Background: a warehouse robot's low base needs its right flank closed. The main switch and the charge socket are mounted there, where staff use them daily.

Measured forward (y) from the robot's middle and up (z) from the shell's lower edge:
- End caps finish at y -432 and 467, and have M4 threads at y -421 and 456, z 20, 58 and 84.
- Two bulkheads have M4 threads at y -277 and 301, z 21 and 67.
- The deck's edge touches the back of the piece from z 97 to 105. A belly tray's edge lies 1 mm behind it at z 0 to 2.
- Switch: M22 thread, 32 mm bezel, at y 115, z 63.
- Socket: M16 thread, 26 mm bezel, at y 108, z 25.
- A thumb presses the switch with 50 N.
- 20 a year; hands and trolleys brush along it.

Everything this piece meets lies in one plane, so it is a flat blank, 899 × 105 mm, laser-cut from 3 mm 5052 and powder-coated.

The middle screws are 578 mm apart, and a strip spanning that alone would give visibly under a thumb. It doesn't have to: the deck's edge backs it along the top, and along the bottom it can give only 1 mm before it meets the tray. Once it rests on both, a 100 mm wide strip across the 95 mm between them yields about 0.06 mm more at 50 N.

The ten screw holes are 5 mm for M4, since they must meet threads in four separate neighbours. Switch and socket get 22.4 and 16.4 mm holes. Their centres are 38.6 mm apart, which leaves nearly 10 mm between the bezels. The outline is chamfered 0.4 mm on both faces, because people touch it, and the corners are rounded to 3 mm.

The model, in FreeCAD:

```python
"""Right side plate. It lies flat: x is the robot's y, y the height over the shell's lower edge, and z = 0 the back.
DECK, SKIRT, BULKHEAD_SIDE_Z and the second values of SWITCH_AT and SOCKET_AT are heights over the floor."""

import FreeCAD as App
import Part
from FreeCAD import Vector

SIDES = (-1, 1)
DECK = 320
SKIRT = 215
SHELL_H = DECK - SKIRT
SIDE_T = 3
EDGE_CHAMFER = 0.4
ENDS = {"rear": (-1, 370, 432, 515), "front": (1, 445, 467, 485)}  # way, end of the deck, corner, tip
CAP_SCREW_BACK, CAP_SCREW_Z = 11, (20, 58, 84)
BAY_Y = (-262, 286)  # the bulkheads
BULKHEAD_SCREW = 15
BULKHEAD_SIDE_Z = (236, 282)
SWITCH_AT, SOCKET_AT, SWITCH_D, SOCKET_D = (115, 278), (108, 240), 22, 16


def rods(points, diameter, length):
    """Round bosses that start at points and run along z."""
    return [Part.makeCylinder(diameter / 2, length, Vector(*point)) for point in points]


def on_z(points, z):
    return [(u, v, z) for u, v in points]


def slab(corner, length, width, radius, thickness):
    """A plate with round corners."""
    box = Part.makeBox(length, width, thickness, corner)
    return box.makeFillet(radius, [e for e in box.Edges if e.BoundBox.ZLength > thickness / 2])


def cut_edges(sheet):
    """Where the two skins of a sheet end."""
    return [e for e in sheet.Edges if e.BoundBox.ZLength < SIDE_T / 2]


def shifted(points, by):
    return [(u + by[0], v + by[1]) for u, v in points]


SIDE_CAP_SCREWS = [(way * (corner - CAP_SCREW_BACK), SKIRT + z) for way, _, corner, _ in ENDS.values() for z in CAP_SCREW_Z]
SIDE_SCREWS = SIDE_CAP_SCREWS + [(y + way * BULKHEAD_SCREW, z) for way, y in zip(SIDES, BAY_Y) for z in BULKHEAD_SIDE_Z]

rear, front = -ENDS["rear"][2], ENDS["front"][2]
plate = slab(Vector(rear, 0, 0), front - rear, SHELL_H, 3, SIDE_T)
plate = plate.makeChamfer(EDGE_CHAMFER, cut_edges(plate))
holes = rods(on_z(shifted(SIDE_SCREWS, (0, -SKIRT)), 0), 5, SIDE_T)
for (y, z), d in ((SWITCH_AT, SWITCH_D), (SOCKET_AT, SOCKET_D)):
    holes += rods([(y, z - SKIRT, 0)], d + 0.4, SIDE_T)

result = plate.cut(holes)
Part.show(result)
```
